- Closes the rear of a servo motor; carries the rear bearing, the encoder and the power connector's box.
- Datum: joint face to the frame, z = 0, z rearward; y up from the axis.
- Frame: 175 square with recessed corners, register 167 with O-ring, four M8 threads on a 184 circle from 30°.
- Bearing 62 outside, z = −2 to 14, free to slide; behind it a wave spring 2.8 high. Radial load 1.96 kN.
- Encoder: 80 square on z = 31.5, pilot 71.94 × 2.6 with O-ring, four M4 on a 90 circle from 41°. A 38 mm coupling turns inside.
- Box: sole at y = 86.8, M5 screws at z = 6 and 25, 73 apart. Its gasket, 25 × 42.5 × 3, is centred at z = 13, under a face 1.6 above the sole.
- Winding connections: radii 55 to 78, up to z = 18. Four 3.4 mm leads go up into the box; one is earth.
- IP67, about 100 °C. 12,000 yearly.

Three neighbours and a room for wiring meet in one piece, so it is gravity die-cast in A356 and machined where its neighbours seat and where the leads pass.

The bearing hub is 74 across at its root, round a 62 mm seat, and its wall is 5 to 6 mm. The load presses on the seat with 1957/(62 × 16) = 2 MPa. A ledge at z = 16.8 backs the wave spring. The hub stands inside an annular room of 159 diameter, which leaves space for the connections and for loops in the leads. Ribs tie the hub to the encoder's screw bosses.

The rear wall is 5 thick. A raised seat, 1.5 high, is turned for the encoder with its 72 mm register and O-ring step.

The top is milled flat for the box. A channel 0.8 deep leaves the gasket 2.4 mm, a squeeze of 20 %. The leads pass a window of 16 × 28 with 5 mm corners.

Earth gets its own M4 boss, spot-faced 12 wide and left unpainted.

CAD program (build123d, mm):

```python
"""Rear bracket."""

import math
from functools import cache
from build123d import *

POURED_STOCK = 1.2
POURED_R = 1.6
LEAD_IN = 0.5
PITCH = {2.5: 0.45, 3: 0.5, 4: 0.7, 5: 0.8, 8: 1.25}
TAP_DRILL = {2.5: 2.05, 3: 2.5, 4: 3.3, 5: 4.2, 8: 6.8}
CLEAR = {2.5: 2.9, 3: 3.4, 4: 4.5, 5: 5.5, 8: 9}
DRILL_POINT = 140
GLAND_W = 2.1
GLAND_DEEP = 1.15
FLANGE_T = 18
FLANGE_DIAGONAL = 230
BOLT_PCD, BOLT_ANGLE = 184, 30
RIB_W = 4
SPIGOT_L, SPIGOT_PLAY = 3.5, 0.06
LUG_POCKET_D = 9
FRAME, FRAME_L, SHOULDER, FRAME_EDGE_R = 175, 96, 58, 2
REAR_REGISTER_D = 167
REAR_L, REAR_DRAFT, REAR_RECESS_R, REAR_EDGE_R = 30, 1, 12, 0.8
REAR_ROOM_D, REAR_WALL, REAR_HUB_D, REAR_HUB_OUT, REAR_RIB_TOP, REAR_BOSS_TOP = 159, 5, 74, 2.5, 21, 16
WASHER_SEAT_D, COUPLING_ROOM_D, WASHER_SEAT_T = 52, 60, 4
SEAT_H = 1.5  # the raised seat of the encoder
BOX_SEAT = 86.8  # the milled top, from the axis
CHANNEL_W, CHANNEL_DEEP = 44, 0.8  # between the box's feet, for its gasket
WINDOW_AT, WINDOW_L, WINDOW_W, WINDOW_R, WINDOW_DEEP = 13, 16, 28, 5, 11  # the leads' way up
BOSS_D = 10
EARTH_AT, EARTH_FACE, EARTH_SPOT_D, EARTH_THREAD = (-5, 44), 18.5, 12, 7  # spot-faced and left bare
REAR_BEARING, REAR_BEARING_Z = (30, 62, 16), 112  # 6206
WAVE = (62, 52.3, 0.7, 2.8, 0.15)
ENCODER = 80
ENCODER_CORNER = 11.5
ENCODER_PCD = 90
BASE_SCREW_ANGLE = 41
REGISTER_D = 72
REGISTER_DEEP = 3
BOX_AT = 120
FOOT_SCREWS = (0, 19)
FOOT_SCREW_SPAN = 73
REAR_Z = FLANGE_T + FRAME_L
WAVE_Z = REAR_BEARING_Z + REAR_BEARING[2]


def tan(angle):
    return math.tan(math.radians(angle))


def polar(radius, angle):
    return radius * math.cos(math.radians(angle)), radius * math.sin(math.radians(angle))


def circle_of(diameter, first, count=4):
    return [polar(diameter / 2, first + 360 / count * k) for k in range(count)]


def level(z):
    return Plane.XY.offset(z)


def half_section(*points):
    """A closed outline of (radius, z), to be revolved about z. A third figure rounds that corner."""
    with BuildSketch(Plane.XZ) as section:
        with BuildLine():
            Polyline(*[point[:2] for point in points], close=True)
        make_face()
        for r, z, radius in (point for point in points if len(point) == 3):
            fillet(section.vertices().sort_by_distance((r, z, 0))[0], radius)
    return section.sketch


def drill_depth(d, thread):
    return thread + 3 * PITCH[d]


def drilled(d, deep):
    """A blind hole, from z = 0 down."""
    with BuildPart() as hole:
        revolve(half_section((0, 0), (d / 2, 0), (d / 2, -deep), (0, -deep - d / 2 / tan(DRILL_POINT / 2))), Axis.Z)
    return hole.part


def tapped(d, thread):
    """A blind tapped hole, from z = 0 down."""
    with BuildPart() as hole:
        add(drilled(TAP_DRILL[d], drill_depth(d, thread)))
        Cylinder(d / 2, thread, align=(Align.CENTER, Align.CENTER, Align.MAX))
    return hole.part


def facing_down(points, z):
    return [Location((x, y, z), (180, 0, 0)) for x, y in points]


def facing_up(points, z):
    return [Location((x, y, z)) for x, y in points]


BOLTS = circle_of(BOLT_PCD, BOLT_ANGLE)
LUG_POCKETS = circle_of(BOLT_PCD, 90 - BOLT_ANGLE)
BASE_SCREWS = circle_of(ENCODER_PCD, BASE_SCREW_ANGLE)
FOOT_HOLES = [(x, side * FOOT_SCREW_SPAN / 2) for x in FOOT_SCREWS for side in (-1, 1)]
BASE_THREAD = 9
FOOT_THREAD = 10.5


def encoder_outline(z):
    near, far = ENCODER / 2 - ENCODER_CORNER, ENCODER / 2
    with BuildSketch(level(z)) as outline:
        Polygon((far, near), (near, far), (-near, far), (-far, near), (-far, -near), (-near, -far), (near, -far), (far, -near), align=None)
        fillet(outline.vertices(), 2)
    return outline.sketch


def rear_room(mouth, floor):
    """The room for the connections, round the bearing hub."""
    wall, hub, lean = REAR_ROOM_D / 2, REAR_HUB_D / 2, (floor - mouth) * tan(2)
    with BuildPart() as room:
        revolve(half_section((0, mouth), (wall, mouth), (wall - lean, floor, 2.5), (hub, floor, 2.5), (hub - lean, -REAR_HUB_OUT), (0, -REAR_HUB_OUT)), Axis.Z)
    return room.part


@cache
def rear_casting():
    """The rear bracket as it leaves the gravity die, which parts at its joint face."""
    stock = POURED_STOCK
    mouth, nose, floor, top = -SPIGOT_L - stock, -REAR_HUB_OUT, REAR_L - REAR_WALL, REAR_L + SEAT_H + stock
    spigot, room, hub = REAR_REGISTER_D / 2 + stock, REAR_ROOM_D / 2, REAR_HUB_D / 2
    with BuildPart() as casting:
        with BuildSketch(level(-stock)) as outline:
            Rectangle(FRAME, 2 * SHOULDER)
            with Locations((0, stock / 2)):  # the top is milled
                Rectangle(2 * SHOULDER, FRAME + stock)
            fillet([v for v in outline.vertices() if max(abs(v.X), abs(v.Y)) > SHOULDER + 1], FRAME_EDGE_R)
            fillet([v for v in outline.vertices() if max(abs(v.X), abs(v.Y)) < SHOULDER + 1], REAR_RECESS_R)
        extrude(amount=REAR_L + stock, taper=REAR_DRAFT)
        fillet(casting.edges().group_by(Axis.Z)[-1], REAR_EDGE_R)
        extrude(encoder_outline(REAR_L), amount=SEAT_H + stock, taper=3)
        revolve(half_section((0, mouth), (spigot, mouth), (spigot + 0.2, -stock, POURED_R), (spigot + 2, -stock), (spigot + 2, 0), (0, 0)), Axis.Z)
        add(rear_room(mouth, floor), mode=Mode.SUBTRACT)
        with BuildSketch(level(floor + 0.5)):
            with PolarLocations((hub + room) / 2, 4, BASE_SCREW_ANGLE):
                Rectangle(room - hub + 4, RIB_W + 1)
            with Locations((EARTH_AT[0], (hub + EARTH_AT[1]) / 2 - 1)):
                Rectangle(RIB_W + 1, EARTH_AT[1] - hub + 2)
        extrude(amount=REAR_RIB_TOP - floor - 0.5, taper=4)
        with BuildSketch(level(floor + 0.5)):
            with Locations(BASE_SCREWS):
                Circle(BOSS_D / 2)
        extrude(amount=REAR_BOSS_TOP - floor - 0.5, taper=4)
        with BuildSketch(level(floor + 0.5)):
            with Locations(EARTH_AT):
                Circle(BOSS_D / 2 + 0.5)
        extrude(amount=EARTH_FACE - stock - floor - 0.5, taper=4)
        # the cored bores
        seat, throat, register = (d / 2 - stock for d in (REAR_BEARING[1], WASHER_SEAT_D, REGISTER_D))
        ledge, recess = WAVE_Z + WAVE[3] - REAR_Z, REAR_L + SEAT_H - REGISTER_DEEP + stock
        revolve(half_section((0, nose), (seat, nose), (seat - 0.6, ledge - stock, POURED_R), (throat, ledge - stock), (throat - 0.3, ledge + WASHER_SEAT_T),
                             (COUPLING_ROOM_D / 2 - 0.5, ledge + WASHER_SEAT_T, POURED_R), (COUPLING_ROOM_D / 2, recess), (register - 0.2, recess, POURED_R),
                             (register, top), (0, top)), Axis.Z, mode=Mode.SUBTRACT)
        # pockets in the corners that have no bolt
        with BuildSketch(level(-stock)):
            with Locations(LUG_POCKETS):
                Circle(LUG_POCKET_D / 2)
        extrude(amount=floor + stock, taper=2, mode=Mode.SUBTRACT)
    return casting.part


REAR_TOP = Plane((0, BOX_SEAT, BOX_AT - REAR_Z), x_dir=(0, 0, 1), z_dir=(0, 1, 0))  # the box's sole

out, spigot, seat, register = FLANGE_DIAGONAL, (REAR_REGISTER_D - SPIGOT_PLAY) / 2, REAR_BEARING[1] / 2, REGISTER_D / 2
top, ledge = REAR_L + SEAT_H, WAVE_Z + WAVE[3] - REAR_Z
with BuildPart() as bracket:
    add(rear_casting())
    # turned from the front: joint face, spigot and the bearing seat H7
    revolve(half_section((out, 0), (spigot, 0), (spigot, LEAD_IN - SPIGOT_L), (spigot - LEAD_IN, -SPIGOT_L), (seat + LEAD_IN, -SPIGOT_L),
                         (seat + LEAD_IN, -REAR_HUB_OUT), (seat, LEAD_IN - REAR_HUB_OUT), (seat, ledge), (WASHER_SEAT_D / 2, ledge), (WASHER_SEAT_D / 2, top),
                         (0, top), (0, -9), (out, -9)), Axis.Z, mode=Mode.SUBTRACT)
    # turned from the rear: the encoder's seat, register and O-ring step
    revolve(half_section((0, top - REGISTER_DEEP), (register, top - REGISTER_DEEP), (register, top - GLAND_DEEP - 0.3), (register + 0.3, top - GLAND_DEEP),
                         (register + GLAND_W, top - GLAND_DEEP), (register + GLAND_W, top), (out, top), (out, top + 5), (0, top + 5)), Axis.Z, mode=Mode.SUBTRACT)
    with Locations(facing_up(BOLTS, REAR_L)):
        Hole(CLEAR[8] / 2)
    with Locations(facing_up(BASE_SCREWS, top)):
        add(tapped(4, BASE_THREAD), mode=Mode.SUBTRACT)
    with Locations(facing_down([EARTH_AT], EARTH_FACE)):
        Cylinder(EARTH_SPOT_D / 2, 2 * POURED_STOCK, align=(Align.CENTER, Align.CENTER, Align.MIN), mode=Mode.SUBTRACT)
        add(tapped(4, EARTH_THREAD), mode=Mode.SUBTRACT)
    # the box's seat, the gasket's channel, the window for the leads and the box's threads
    with BuildSketch(REAR_TOP):
        Rectangle(FRAME, FRAME)
    extrude(amount=5, mode=Mode.SUBTRACT)
    with BuildSketch(REAR_TOP):
        with Locations((REAR_Z + REAR_L / 2 - BOX_AT, 0)):
            Rectangle(REAR_L + 2, CHANNEL_W)
    extrude(amount=-CHANNEL_DEEP, mode=Mode.SUBTRACT)
    with BuildSketch(REAR_TOP):
        with Locations((REAR_Z + WINDOW_AT - BOX_AT, 0)):
            RectangleRounded(WINDOW_L, WINDOW_W, WINDOW_R)
    extrude(amount=-WINDOW_DEEP, mode=Mode.SUBTRACT)
    with Locations([REAR_TOP.location * Pos(x, y) for x, y in FOOT_HOLES]):
        add(tapped(5, FOOT_THREAD), mode=Mode.SUBTRACT)

result = bracket.part
```
